In the dial head of a flowmeter, a ring magnet turns a thin shaft by following another magnet outside. I need the small piece that joins magnet and shaft and also limits the shaft's end movement. Measure from the shaft's rear end, forward.

- Shaft: 3 mm, ground.
- Magnet: 20 mm outside, 10 mm bore, 5 mm thick, from 0 to 5 mm.
- Ball bearing: its rear face is at 7.6 mm. The inner ring is 5.2 mm outside; the outer ring, up to 11.5 mm, stands still and must not be touched.
- Housing floor: 1.4 mm behind zero.

Torque is tiny, so any drag shows on the dial. The part must not disturb the magnetic field. The air inside is dry and reaches 80 °C. 2,000 a year.

Brass doesn't affect the field, and it turns cleanly at this size. The holder is a stepped bush, 7.6 mm long, filling the space from the shaft's end to the bearing.

The rear 5 mm is a 9.9 mm spigot, which leaves 0.1 mm on the diameter for adhesive in the magnet's bore. It ends flush with the magnet, so nothing comes nearer to the housing floor. In front, a head of 12 mm diameter and 1.6 mm thickness gives the magnet a 1 mm shoulder to seat against squarely.

From the head a nib projects 1 mm, 4.8 mm across. It is smaller than the bearing's 5.2 mm inner ring, so it touches that ring only, and the head stays 1 mm clear of the fixed outer ring.

The bore is reamed to 3.03 mm, a bonding gap on the ground shaft that still keeps the magnet running true. The nib is cut in a second set-up.

The part in CadQuery (millimetres):

```python
"""Magnet holder."""

import cadquery as cq

FOLLOWER = (20, 10, 5)
GLUE = 0.1
HOLDER_D = 12
HOLDER_T = 1.6
HOLDER_BORE = 3.03
NIB_D = 4.8
NIB_L = 1

holder = (
    cq.Workplane("XY")
    .circle((FOLLOWER[1] - GLUE) / 2)
    .extrude(FOLLOWER[2])
    .faces(">Z")
    .workplane()
    .circle(HOLDER_D / 2)
    .extrude(HOLDER_T)
    .faces(">Z")
    .workplane()
    .circle(NIB_D / 2)
    .extrude(NIB_L)  # touches the inner ring only
    .faces(">Z")
    .workplane()
    .hole(HOLDER_BORE)
)

result = holder
```
